This is the wiping edge in the middle of a robot's manure scraper; 400 a year, and farmers will buy more as spares.

It lies on the front of a flat steel wall that is 660 mm wide between two bends, where the neighbouring edges begin. The wall's lower edge is 20 mm above the floor. Seven M8 threads sit 50 mm above the floor, 100 mm apart, the fourth in the middle. A steel bar 40 mm high, centred on the bolts, clamps the strip.

The edge must touch slatted concrete and give way at steps between the slats. It meets up to 1,000 N of push, in slurry with some fat in it. It should be usable again after 10 mm of wear, without new holes.

A flexible edge that wears is best kept a plain flat piece, cheap to replace. It is die-cut from 10 mm NBR, which stands fat better than natural rubber.

The strip is 652 mm long, which leaves 4 mm to each bend, and 75 mm high. Its lowest 20 mm hang free below the wall and bend over steps. The bar and the wall hold the rest flat, so the push goes into the steel.

The seven holes are upright slots, 10 mm wide, with 10 mm of travel. A new strip hangs with the bolts at the slots' lower ends. The wall rides on skids and doesn't sink as the strip wears, so a strip left until 10 mm have worn away would hang 10 mm clear of the floor. Whenever the edge no longer touches, the fitter therefore loosens the bolts and sets the strip down onto the floor again, by up to 10 mm in all. The clamp bar covers the slots from the first position to the last, and 10 mm of rubber remain above them.

CAD program (FreeCAD, mm):

```python
"""Centre strip."""

import FreeCAD as App
import Part
from FreeCAD import Vector

BLADE_HALF = 330
STRIP_T, STRIP_H, STRIP_BOLT_Z, STRIP_PITCH, STRIP_BOLTS = 10, 75, 50, 100, 7
STRIP_SLOT, STRIP_WEAR = 10, 10  # the slots run up from the bolts, so that a worn strip is set down again
END_STRIP = (4, 298)


def oblong(wide, high, t, r, about=(0, 0)):
    box = Part.makeBox(wide, high, t, Vector(about[0] - wide / 2, about[1] - high / 2, 0))
    upright = [e for e in box.Edges if e.BoundBox.ZLength > t / 2]
    return box.makeFillet(r, upright)


def wear_slot(x, bolt_z):
    r = STRIP_SLOT / 2
    low, high = bolt_z, bolt_z + STRIP_WEAR
    a, b = Vector(x + r, low, 0), Vector(x + r, high, 0)
    c, d = Vector(x - r, high, 0), Vector(x - r, low, 0)
    wire = Part.Wire([
        Part.LineSegment(a, b).toShape(),
        Part.Arc(b, Vector(x, high + r, 0), c).toShape(),
        Part.LineSegment(c, d).toShape(),
        Part.Arc(d, Vector(x, low - r, 0), a).toShape(),
    ])
    return Part.Face(wire).extrude(Vector(0, 0, STRIP_T))


STRIP_XS = [(k - (STRIP_BOLTS - 1) / 2) * STRIP_PITCH for k in range(STRIP_BOLTS)]

strip = oblong(2 * (BLADE_HALF - END_STRIP[0]), STRIP_H, STRIP_T, 1, (0, STRIP_H / 2))
result = strip.cut([wear_slot(x, STRIP_BOLT_Z) for x in STRIP_XS])
Part.show(result)
```
